A free reed sounding C3, 130.8 Hz, needs a rigid frame through which its brass tongue can swing about 2.5 mm either way. Measured from the midpoint between two 2 mm fixing screws 55 mm apart, the tongue's tip is at -23 mm and its 4 mm wide blade ends at 12.7 mm; a neck then thickens to the full heel by 14.7 mm, and 1.5 mm rivets hold the heel at 17.45 and 21.95 mm. The frame must cover and seal a 47 x 6 mm air cell centred on the same midpoint, with neighbouring reeds at 14.6 mm spacing, and 600 are needed a year for indoor use.

Air leaking past the tongue weakens the note, so the slot is the critical feature. It is 4.12 mm wide and clears the tongue by 0.06 mm at each side and at the tip. Its corner radius is 1.06 mm, which an end mill can leave and the tongue's rounded tip can follow.

The slot stops at 14.7 mm, where the tongue has reached its full heel thickness. The thin blade is then free, and the heel rests on solid metal.

I choose free-machining C360 brass, sawn from 12 x 3 mm flat bar to 62 mm. The width laps the air cell by 3 mm a side and leaves 2.6 mm between neighbours. The ends lap it by 7.5 mm and take the screws in 2.2 mm holes. Two 1.6 mm holes take the rivets.

The part in CadQuery (millimetres):

```python
"""Reed frame C3."""

from math import sqrt
import cadquery as cq

NOTES = ["C3", "Db3", "D3", "Eb3", "E3", "F3", "Gb3", "G3", "Ab3", "A3", "Bb3", "B3", "C4"]
FRAME_L, FRAME_W, FRAME_T, REED_SCREWS_Y = 62, 12, 3, (-27.5, 27.5)
REED_CLEAR_D = 2.2
TONGUE_W = 4
TONGUE_T = 0.3
TIP_Y = -23
TIP_R = 1
TIP_TAPER = 0.01  # each semitone's tip is so much thinner, which spreads the bending of the faster tongues
TONGUE_PLAY = 0.06  # a side; the riveted tongue is centred against the light
RIVETS_Y = (4.75, 9.25)
RIVET_HOLE = 1.6
NECK_L = 2
A3_HZ, BRASS_RATE = 220, 580_000  # an even brass tongue sounds at BRASS_RATE x thickness / length squared
TAPER_RISE, ROOT_GIVE = 0.14, 0.8  # a taper raises the note by this power of root over tip; the blend bends like so much more blade


def hertz(note):
    return A3_HZ * 2 ** ((NOTES.index(note) - NOTES.index("A3")) / 12)


def tip_thickness(note):
    return TONGUE_T - TIP_TAPER * NOTES.index(note)


def tongue_length(note):
    rate = BRASS_RATE * (TONGUE_T / tip_thickness(note)) ** TAPER_RISE
    return round(sqrt(rate * TONGUE_T / hertz(note)) - ROOT_GIVE, 1)


def reed_slot(note):
    """The slot passes the tongue closely, and ends where it is as thick as its heel."""
    length = tongue_length(note) + TONGUE_PLAY + NECK_L
    return (
        cq.Workplane("XY")
        .center(0, TIP_Y - TONGUE_PLAY + length / 2)
        .rect(TONGUE_W + 2 * TONGUE_PLAY, length)
        .extrude(FRAME_T)
        .edges("|Z")
        .fillet(TIP_R + TONGUE_PLAY)
    )


note = "C3"

slot = reed_slot(note)
frame = (
    cq.Workplane("XY")
    .box(FRAME_W, FRAME_L, FRAME_T, centered=(True, True, False))
    .cut(slot)
    .faces(">Z")
    .workplane(origin=(0, 0, FRAME_T))
    .pushPoints([(0, y) for y in REED_SCREWS_Y])
    .hole(REED_CLEAR_D)
    .faces(">Z")
    .workplane(origin=(0, 0, FRAME_T))
    .pushPoints([(0, TIP_Y + tongue_length(note) + y) for y in RIVETS_Y])
    .hole(RIVET_HOLE)
)

result = frame
```
